- Carries an upper rear guide roller of a shear's blade beam. Turning it sets the blade gap.
- Datum: pivot axis and the housing's outer face; distances run inward.
- Housing: a recess 135 mm wide and 12 mm deep, then a bronze bush, bore 100.02 mm, up to 120 mm.
- Lever: bore 100 mm, from 120 to 144 mm, with a 16 × 10 × 25 mm key. It swings 20° each way, with the roller's axis below the pivot in mid-swing.
- Roller: bronze bore 80 mm, from 197 to 257 mm. A washer with three M10 screws on a 52 mm circle retains it; grease enters through the washer's centre.
- The beam tips about a roller 512 mm lower; the blades meet 260 mm below that. Their gap must change by 0.8 mm each way.
- The roller pushes rearward with up to 140 kN.
- It enters from outside, with the lever already in place.
- 120 a year.

A gap change of 0.8 mm needs 0.8 × 512 / 260 = 1.58 mm at the roller, and 1.58 / sin 20° gives a throw of 4.6 mm.

The piece is turned from 42CrMo4 and ground: first the 99.9 mm journal, then the 79.9 mm roller seat in offset jaws. The seat reaches 44.6 mm from the pivot axis, within the journal's radius, so everything passes through the bush from outside. A 130 mm head stops it in the housing's recess.

The roller's middle overhangs the bush by 107 mm. That gives 140,000 × 107 = 15 kNm, or 153 MPa in the journal, which is why I use alloy steel.

The keyway lies opposite the throw. The load is horizontal, so the keyway stays near the neutral axis and hardly weakens the section. It runs out at the journal's inner end, so that the key can be slid in after the lever.

The seat is 0.5 mm longer than the roller at each end, and a drilled way brings grease to its middle.

CAD program (CadQuery, mm):

```python
"""Eccentric."""

import cadquery as cq

INSIDE, HOUSING_T = 1410, 60  # from the middle to a housing's inner face
OUTSIDE = INSIDE + HOUSING_T
BOSS_L = 60
BOSS_BORE = 115
GUIDE_X = 1243
ROLLER_W = 60
ROLLER_PIN = 80
PIN_HEAD_T = 12
WASHER_PCD = 52
THROW = 4.6
JOURNAL_D, ECCENTRIC_KEY = 100, (16, 10, 25)
M10X1 = (10, 1)  # grease nipples
M10 = (10, 1.5)
TIGHT = 0.02  # the keyway is milled so much narrower than the key
QUENCH_R, KEYWAY_R = 1, 0.5  # inside corners of hardened pieces, and of their keyways
RUN_OUT = (3, 1.2)  # a grinding wheel's run-out before a shoulder: width, depth
KEYWAYS = {16: (6, 4.3)}  # DIN 6885 by the key's width: depth in the shaft, in the hub

ROLLER_SHOULDER = OUTSIDE - GUIDE_X - ROLLER_W / 2 - 0.5
ROLLER_END = ROLLER_SHOULDER + ROLLER_W + 1
ECCENTRIC_KEY_AT = (KEYWAYS[ECCENTRIC_KEY[0]][0] - JOURNAL_D / 2, 0, HOUSING_T + BOSS_L + 0.5)


def turned(profile):
    """Revolves a profile of (radius, z) about z."""
    return profile.close().revolve(360, (0, 0, 0), (0, 1, 0))


def keyway(start, size, length, corner):
    """Runs from start, on its floor, along z, and opens toward -x."""
    width = size[0] - TIGHT
    return (
        cq.Workplane(cq.Plane(origin=start, xDir=(0, 0, 1), normal=(-1, 0, 0)))
        .center(length / 2, 0)
        .slot2D(length + width, width)
        .extrude(size[1])
        .faces(">X")
        .edges()
        .fillet(corner)
    )


def make_roller_pin(journal, throw):
    """Goes in from outside the housing; the roller's seat stands off centre by throw, and is greased from its end."""
    seat, neck = ROLLER_PIN - 0.1, round(journal) - 2 * RUN_OUT[1]
    head_r = BOSS_BORE / 2 + 7.5
    pin = turned(
        cq.Workplane("XZ").polyline([
            (0, 1), (head_r - 1, 1), (head_r, 2), (head_r, PIN_HEAD_T), (journal / 2, PIN_HEAD_T),
            (journal / 2, ROLLER_SHOULDER - 3), (journal / 2 - 1, ROLLER_SHOULDER), (0, ROLLER_SHOULDER),
        ])
    )
    run_out = turned(
        cq.Workplane("XZ")
        .moveTo(journal / 2, PIN_HEAD_T)
        .lineTo(journal / 2, PIN_HEAD_T + RUN_OUT[0])
        .lineTo(neck / 2 + QUENCH_R, PIN_HEAD_T + RUN_OUT[0])
        .tangentArcPoint((-QUENCH_R, -QUENCH_R))
        .lineTo(neck / 2, PIN_HEAD_T + QUENCH_R)
        .tangentArcPoint((QUENCH_R, -QUENCH_R))
    )
    stub = turned(
        cq.Workplane("XZ", origin=(throw, 0, ROLLER_SHOULDER))
        .moveTo(0, -1)
        .lineTo(seat / 2 + 3, -1)
        .lineTo(seat / 2 + 3, 0)
        .lineTo(seat / 2 + 2, 0)
        .tangentArcPoint((-2, 2))
        .lineTo(seat / 2, ROLLER_W)
        .lineTo(seat / 2 - 1, ROLLER_W + 1)
        .lineTo(0, ROLLER_W + 1)
    )
    grease_hole = (
        cq.Workplane("YZ", origin=(throw - ROLLER_PIN / 2, 0, ROLLER_SHOULDER + ROLLER_W / 2 + 0.5))
        .circle(5 / 2)
        .extrude(ROLLER_PIN / 2 - 2)
    )
    end = (throw, 0, ROLLER_END)
    return (
        pin.cut(run_out)
        .union(stub)
        .faces(">Z")
        .workplane(origin=end)
        .pushPoints([(0, 0)])
        .cboreHole(M10X1[0] - M10X1[1], M10X1[0], 8, ROLLER_W / 2 + 5)
        .cut(grease_hole)
        # Blind threads, drilled three pitches deeper.
        .faces(">Z")
        .workplane(origin=end)
        .polarArray(WASHER_PCD / 2, 0, 360, 3)
        .cboreHole(M10[0] - M10[1], M10[0], 20, 20 + 3 * M10[1])
    )


eccentric = make_roller_pin(JOURNAL_D - 0.1, THROW).cut(
    keyway(ECCENTRIC_KEY_AT, ECCENTRIC_KEY, ROLLER_SHOULDER - ECCENTRIC_KEY_AT[2], KEYWAY_R)
)

result = eccentric
```
